Torn leads send servos back. This part guards a three-core lead where it leaves the case, against a 10 N pull and repeated bending.

Origin: the lead's centre line, in the case's outer end face.

- Lead: three cores side by side, each 1.0 mm across, soldered inside.
- Case wall: 1.0 mm thick, with an opening 4.1 mm wide and 2.3 mm high centred on the lead. The opening is split between two parts of the case, which close on it from above and below.
- Inside the wall: a flat 4.4 mm wide, then bevels at 45 degrees on both sides; floor 1.3 mm below the lead. The wall goes on upward above the opening.
- The circuit board starts 1.0 mm behind the wall's inner face.
- Outside, 4 mm of length is free.
- 30,000 a year, used outdoors.

The case closes on the opening from two sides, so it can do the clamping if this part is soft and slightly too big. It is moulded in TPE, with a slot for the three cores, 3.0 x 1.0 mm.

The neck is 4.4 x 2.6 mm and gets squeezed into 4.1 x 2.3 mm. With the slot's area taken off, the rubber falls from 8.4 to 6.6 mm², about a fifth, and that presses it onto the cores.

Grip on the cores is no use if the relief itself slides out. A flange 0.8 mm thick therefore lies behind the wall. It widens from 4.4 to 6.0 mm along the bevels and rises 1.0 mm above the neck, behind the upper wall. It leaves 0.2 mm to the board.

Outside, a nose 5.2 mm wide and 3.3 mm long overlaps the opening's sides and spreads the bend over its length. Its end is rounded. Whether the squeeze alone holds 10 N is to be tested; bonding the cores in the slot adds to it.

The part in CadQuery (millimetres):

```python
"""Strain relief. Origin on the lead's centre line, in the case's end face."""

import cadquery as cq

WALL = 1.0
WIRE_D = 1.0
RELIEF_NECK_W, RELIEF_H, RELIEF_R = 4.4, 2.6, 0.5
RELIEF_NOSE_W, RELIEF_NOSE_L = 5.2, 3.3
RELIEF_FLANGE_T, RELIEF_FLANGE_RISE = 0.8, 1.0


def relief_section(width, length):
    """The strain relief across the lead."""
    return (
        cq.Workplane("XY")
        .box(length, width, RELIEF_H, centered=(False, True, True))
        .edges("|X")
        .fillet(RELIEF_R)
    )


nose = relief_section(RELIEF_NOSE_W, RELIEF_NOSE_L).faces(">X").edges().fillet(0.3)
neck = relief_section(RELIEF_NECK_W, WALL).translate((-WALL, 0, 0))

# The flange lies in the case's bevels and stands up behind the wall above the opening
flange = (
    cq.Workplane("XY", origin=(0, 0, -RELIEF_H / 2))
    .polyline(
        [
            (-WALL, -RELIEF_NECK_W / 2),
            (-WALL, RELIEF_NECK_W / 2),
            (-WALL - RELIEF_FLANGE_T, RELIEF_NECK_W / 2 + RELIEF_FLANGE_T),
            (-WALL - RELIEF_FLANGE_T, -RELIEF_NECK_W / 2 - RELIEF_FLANGE_T),
        ]
    )
    .close()
    .extrude(RELIEF_H + RELIEF_FLANGE_RISE)
)

lead_slot = cq.Workplane("YZ").slot2D(3 * WIRE_D, WIRE_D).extrude(RELIEF_NOSE_L, both=True)

result = nose.union(neck).union(flange).cut(lead_slot)
```
